We need 400,000 wheels a year for a snap-together toy truck of about 50 g that runs on indoor floors.

The wheel pushes onto a hub. Datum: the hub collar's outboard face, on the axle's axis, which is 25 mm above the floor.
- A peg stands out from that face, 4.8 mm in diameter at its root and drafted 0.7° a side, with one flat 2.0 mm from the axis.
- At 9.4 mm out, two sprung barbs with square backs stand 0.4 mm proud of the peg. They end at 11.2 mm.
- There is 15.7 mm of room outboard of the face, and none inboard.

A child pushes the wheel on by hand and must be able to pinch the barbs, with tweezers if need be, to take it off. The worst loads are 21 N up at the tread and 2 mN m of torque. Keep it light, because the motor gives only milliwatts.

The axle height fixes the diameter at 50 mm. Polypropylene is light and tough, and moulding suits 400,000 a year.

The wheel is a 15.5 mm wide drum, open outboard, on a 1.2 mm web with five windows that save weight. A centre rib carries the full diameter. The mould parts there, so the tread and its twenty grooves a side draw freely both ways. Shallower grooves inside lie between the outer ones, so that no two meet in the wall.

The socket is 0.1 mm larger than the peg and has the same flat, which takes the torque. A ledge at 9.35 mm catches the barbs. Beyond it a 6.2 mm chamber, open outboard, lets the tips of tweezers pinch them together. The 16 mm boss is cored from the inboard side into two tubes with walls of about 1 mm. Left solid, it would sink and cool slowly.

The model, in build123d:

```python
"""Wheel."""

from functools import cache
from math import radians, tan
from build123d import *

DRAFT = 0.7
LEAN = tan(radians(DRAFT))
WHEEL_D, WHEEL_W = 50, 15.5
PEG_D = 4.8
PEG_FLAT = 2
PEG_PLAY = 0.1
BARB_Z = 9.4
BARB_ROOM_R = 3.1
TREAD_R, BORE_R = 23.8, 21.5
LIP_OUT_R, LIP_IN_R = 22.8, 22.3
TREAD_CHAMFER, BORE_CHAMFER = 1.7, 2.8
CREST_W, TREAD_CROWN = 1.6, 0.15
GROOVES, GROOVE_R, GROOVE_DEPTH = 20, 1.3, 0.85
SPOKES, WINDOW_ANGLE, WINDOW_R, WINDOW_CORNER = 5, 46, (8.6, 20.4), 1.5
WEB, SPOKE_T = 1, 1.2
BOSS_R, BOSS_H, SOCKET_R = 8, 11.5, 3.5


def outline(points, radii=()):
    """A sketch through the points; radii pairs a point's index with its corner radius."""
    with BuildSketch() as sketch:
        area = sum(a[0] * b[1] - b[0] * a[1] for a, b in zip(points, [*points[1:], points[0]]))
        Polygon(*(points if area > 0 else points[::-1]), align=None)
        for index, radius in radii:
            fillet(sketch.vertices().sort_by_distance((*points[index], 0))[0], radius)
    return sketch.sketch


def rectangle(u, v, radius=0):
    corners = [(u[0], v[0]), (u[1], v[0]), (u[1], v[1]), (u[0], v[1])]
    return outline(corners, [(k, radius) for k in range(4)] if radius else ())


def pad(plan, z0, z1, taper=DRAFT):
    """The plan at z0, drawn in by the draft on its way up or down to z1."""
    with BuildPart() as part:
        extrude(plan, amount=abs(z1 - z0), taper=taper)
        if z1 < z0:
            mirror(about=Plane.XY, mode=Mode.REPLACE)
    return Pos(Z=z0) * part.part


def down(y, z0, z1, way):
    """The two ends of a drafted upright edge that starts at (y, z0); way is the side to which it leans at z1."""
    return [(y, z0), (y + way * abs(z1 - z0) * LEAN, z1)]


def peg(oversize, length):
    """What keys a wheel to its hub: a drafted round with one flat."""
    radius = (PEG_D + oversize) / 2
    with BuildPart() as part:
        Cone(radius, radius - length * LEAN, length, align=(Align.CENTER, Align.CENTER, Align.MIN))
        add(pad(rectangle((-PEG_D, PEG_FLAT + oversize / 2), (-PEG_D, PEG_D)), 0, length), mode=Mode.INTERSECT)
    return part.part


@cache
def make_wheel():
    """Axis along z, the centre rib at z = 0, the open side up."""
    half, crest = WHEEL_W / 2, CREST_W / 2
    shoulder, inner = half - TREAD_CHAMFER, half - BORE_CHAMFER
    boss, ledge = BOSS_H - half, BARB_Z - 0.05 - half
    with BuildPart() as wheel:
        # Drum and web
        with BuildSketch(Plane.XZ):
            add(outline([
                (TREAD_R, 0), (TREAD_R - TREAD_CROWN, shoulder), (LIP_OUT_R, half), (LIP_IN_R, half),
                *down(BORE_R, inner, SPOKE_T - half, -1), *down(BOSS_R, SPOKE_T - half, boss, -1), (0, boss), (0, -half),
                *down(SOCKET_R, -half, ledge - WEB, 1), *down(BARB_ROOM_R + WEB, ledge - WEB, boss - WEB, 1), *down(BOSS_R - WEB, -half, boss - WEB, -1)[::-1],
                (LIP_OUT_R, -half), (TREAD_R - TREAD_CROWN, -shoulder),
            ], [(7, 0.6)]))
        revolve(axis=Axis.Z)

        # Tread grooves each side of the rib; the grooves inside lie between them
        with BuildPart(mode=Mode.PRIVATE) as groove:
            with Locations((TREAD_R - GROOVE_DEPTH + GROOVE_R, 0, 0)):
                Cone(GROOVE_R, GROOVE_R + half * LEAN, half, align=(Align.CENTER, Align.CENTER, Align.MIN))
            mirror(about=Plane.XY)
        with PolarLocations(0, GROOVES):
            add(groove.part, mode=Mode.SUBTRACT)
        with Locations((0, 0, SPOKE_T - half)):
            with PolarLocations(LIP_IN_R - GROOVE_R - 0.25, GROOVES, 180 / GROOVES):
                Cone(GROOVE_R, GROOVE_R + WHEEL_W * LEAN, WHEEL_W, align=(Align.CENTER, Align.CENTER, Align.MIN), mode=Mode.SUBTRACT)

        # Centre rib, on which the wheel runs
        with BuildSketch(Plane.XZ):
            with BuildLine():
                foot, neck = TREAD_R - GROOVE_DEPTH - 0.2, WHEEL_D / 2 - crest
                Polyline((neck, crest), (foot, crest), (foot, -crest), (neck, -crest))
                ThreePointArc((neck, -crest), (WHEEL_D / 2, 0), (neck, crest))
            make_face()
        revolve(axis=Axis.Z)

        # Windows between the spokes
        with BuildSketch(mode=Mode.PRIVATE) as window:
            Circle(WINDOW_R[1])
            Circle(WINDOW_R[0], mode=Mode.SUBTRACT)
            edge = WHEEL_D * tan(radians(WINDOW_ANGLE / 2))
            add(outline([(0, 0), (WHEEL_D, -edge), (WHEEL_D, edge)]), mode=Mode.INTERSECT)
            fillet(window.vertices(), WINDOW_CORNER)
        with BuildSketch(Plane.XY.offset(-half)):
            with PolarLocations(0, SPOKES, 180 / SPOKES):
                add(window.sketch)
        extrude(amount=SPOKE_T, mode=Mode.SUBTRACT)

        # Socket for the hub's peg, and the room for its barbs, in which they can be pinched to take the wheel off
        with Locations((0, 0, -half)):
            add(peg(PEG_PLAY, BOSS_H), mode=Mode.SUBTRACT)
            Cone(PEG_D / 2 + 0.3, PEG_FLAT - 0.1, 0.8, align=(Align.CENTER, Align.CENTER, Align.MIN), mode=Mode.SUBTRACT)
        with Locations((0, 0, boss)):
            Hole(BARB_ROOM_R, boss - ledge)
    return wheel.part


result = make_wheel()
```
